The backbone of a plug-in roughness probe, 1,000 a year for machine shops, slides into a 9 mm sleeve bore and fills the 40.5 mm between nose flange and plug collar. In mm back from the flange and from the axis, it takes two M1.6 flange screws (1.4 up, 4.5 apart); M2 spring and stop screws at 7.8 and 21; a pivot leaf 0.5 below the axis from 14, with M1.6 screws at 15.6, 4 apart, and 1.21 holes at 18.4, 4.6 apart; a coil from above at 26.5, its 6.7 base 1.2 down, its 4.9 lug and leads rearward; and a 5.95 plug spigot, 5 long, with a radial M1.6 earthing screw on top at 38. The arm enters from below, its screw heads 0.9 above the axis at 10.6, its 2.2 wide keel and its tail 2 below; the skid pushes up with 0.4 N, 23.6 ahead of the flange.

The arm has to come in from below, so I turn a brass bar to 8.95 mm and mill its underside in open steps. Brass cuts clean M1.6 threads and carries the earth. A casting tool would not repay itself at 1,000 a year.

The front step clears the arm's screw heads by 0.4 mm at rest, and the rear one clears its tail by 0.3 mm. Between them is the leaf's seat, with two 1.2 mm pegs that locate it. The front 6 mm stays deep for the flange screws, with a 3 mm slot that gives the keel 0.4 mm each side.

The coil drops into a 6.8 mm bore on to a ledge 0.5 mm thick. A 5 mm window runs back from it for lug and leads. This is the weakest section: two walls, counted as 0.8 by 3 mm, carry 0.4 × 50.1 = 20 N·mm, so 20 × 1.5 / 3.6 = 8 MPa.

The plug's socket is 6 mm across. A countersink keeps its screw's head inside the sleeve's bore.

The part in FreeCAD (millimetres):

```python
"""Frame. Carries nose, pivot, coil and plug; the arm hangs in its stepped underside.

x runs back from the nose's front, so the frame meets the flange at x = 25; z is up from the axis.
"""

import math

import FreeCAD as App
import Part
from FreeCAD import Vector

NOSE_L = 23
BODY_L = 46
BOND = 0.05
M2, M16 = 2, 1.6  # threads
FLANGE_T = 2
SCREW_PITCH = 4.5
SCREW_Z = 1.4
SINK_D = 3.6
SCREW_CLEAR = 1.8
SCREW_YS = (-SCREW_PITCH / 2, SCREW_PITCH / 2)
FRAME_X, SHOULDER_X = NOSE_L + FLANGE_T, NOSE_L + BODY_L
SLEEVE_BORE = 9
COLLAR_L = 3.5
FRAME_D, FRAME_END = SLEEVE_BORE - BOND, SHOULDER_X - COLLAR_L
FRAME_CHAMFER = 0.2
CENTRE_DEPTH = 1.5
POCKET_X, BELLY_X, RING_X = 31, 47.5, 60  # where the steps of the underside begin
POCKET_Z, SEAT_Z, BELLY_Z = 1.3, -0.5, -1.7  # their heights
PASS_W, PASS_Z = 3, -1.5  # way for the arm
WINDOW_W, WINDOW_X = 5, 58  # takes the bobbin's lug and the slack of the leads
SCREW_TAP_DEPTH, SCREW_HOLE_D, SCREW_HOLE_DEPTH = 4, 1.25, 5
SOCKET_D, SOCKET_DEPTH = 6, 6  # seat of the plug shell
PLUG_SCREW_X = 63
PLUG_SCREW_Z = 4.2
BLOCK_END = 37.2
NECK_L = 1.8
CLAMP_L = 3.2
CLAMP_PITCH = 4
PEG_D = 1.2
PEG_H = 0.4
PEG_OFF = 5.3
PEG_PITCH = 4.6
LEAF_TAP_DEPTH = 3
LEAF_HOLE_DEPTH = 3.6
PIVOT_X, CLAMP_OFF = BLOCK_END + NECK_L / 2, (NECK_L + CLAMP_L) / 2
CLAMP_YS, PEG_YS = (-CLAMP_PITCH / 2, CLAMP_PITCH / 2), (-PEG_PITCH / 2, PEG_PITCH / 2)
FRAME_CLAMP_X = PIVOT_X + CLAMP_OFF
SEAT_X = PIVOT_X + NECK_L / 2
ARM_PEG_X, FRAME_PEG_X = PIVOT_X - PEG_OFF, PIVOT_X + PEG_OFF
COIL_X, COIL_SEAT, LEDGE_Z = 51.5, 6.8, -1.2
STOP_X = 46
SPRING_X = ARM_PEG_X
X, Z = Vector(1, 0, 0), Vector(0, 0, 1)

frame = Part.makeCylinder(FRAME_D / 2, FRAME_END - FRAME_X, Vector(FRAME_X, 0, 0), X)
frame = frame.makeChamfer(FRAME_CHAMFER, [e for e in frame.Edges if isinstance(e.Curve, Part.Circle)])

# stepped underside
steps = [(POCKET_X, -FRAME_D), (RING_X, -FRAME_D), (RING_X, BELLY_Z), (BELLY_X, BELLY_Z), (BELLY_X, SEAT_Z),
         (SEAT_X, SEAT_Z), (SEAT_X, POCKET_Z), (POCKET_X, POCKET_Z), (POCKET_X, -FRAME_D)]
profile = Part.Face(Part.makePolygon([Vector(x, -FRAME_D, z) for x, z in steps]))
frame = frame.cut(profile.extrude(Vector(0, 2 * FRAME_D, 0)))

# pegs
for y in PEG_YS:
    frame = frame.fuse(Part.makeCylinder(PEG_D / 2, PEG_H, Vector(FRAME_PEG_X, y, SEAT_Z - PEG_H), Z))
frame = frame.removeSplitter()

# way for the arm
frame = frame.cut(Part.makeBox(POCKET_X - FRAME_X, PASS_W, FRAME_D,
                               Vector(FRAME_X, -PASS_W / 2, PASS_Z - FRAME_D)))

# window, spring and stop holes
r = WINDOW_W / 2
window = Part.Wire([
    Part.LineSegment(Vector(COIL_X, -r, BELLY_Z), Vector(WINDOW_X, -r, BELLY_Z)).toShape(),
    Part.Arc(Vector(WINDOW_X, -r, BELLY_Z), Vector(WINDOW_X + r, 0, BELLY_Z), Vector(WINDOW_X, r, BELLY_Z)).toShape(),
    Part.LineSegment(Vector(WINDOW_X, r, BELLY_Z), Vector(COIL_X, r, BELLY_Z)).toShape(),
    Part.Arc(Vector(COIL_X, r, BELLY_Z), Vector(COIL_X - r, 0, BELLY_Z), Vector(COIL_X, -r, BELLY_Z)).toShape(),
])
frame = frame.cut(Part.Face(window).extrude(Vector(0, 0, FRAME_D)))
for x in (SPRING_X, STOP_X):
    frame = frame.cut(Part.makeCylinder(M2 / 2, FRAME_D, Vector(x, 0, BELLY_Z), Z))

# coil seat
frame = frame.cut(Part.makeCylinder(COIL_SEAT / 2, FRAME_D, Vector(COIL_X, 0, LEDGE_Z), Z))

# clamp screws
for y in CLAMP_YS:
    p = Vector(FRAME_CLAMP_X, y, SEAT_Z)
    frame = frame.cut(Part.makeCylinder(M16 / 2, LEAF_TAP_DEPTH, p, Z))
    frame = frame.cut(Part.makeCylinder(SCREW_HOLE_D / 2, LEAF_HOLE_DEPTH, p, Z))

# nose screws and centre
for y in SCREW_YS:
    p = Vector(FRAME_X, y, SCREW_Z)
    frame = frame.cut(Part.makeCylinder(M16 / 2, SCREW_TAP_DEPTH, p, X))
    frame = frame.cut(Part.makeCylinder(SCREW_HOLE_D / 2, SCREW_HOLE_DEPTH, p, X))
frame = frame.cut(Part.makeCone(CENTRE_DEPTH * math.tan(math.radians(30)), 0, CENTRE_DEPTH, Vector(FRAME_X, 0, 0), X))

# plug socket and its countersunk screw
frame = frame.cut(Part.makeCylinder(SOCKET_D / 2, SOCKET_DEPTH, Vector(FRAME_END - SOCKET_DEPTH, 0, 0), X))
p = Vector(PLUG_SCREW_X, 0, PLUG_SCREW_Z - SINK_D / 2)
frame = frame.cut(Part.makeCone(0, SINK_D, SINK_D, p, Z))
frame = frame.cut(Part.makeCylinder(SCREW_CLEAR / 2, SINK_D, p, Z))

result = frame.removeSplitter()
Part.show(result)
```
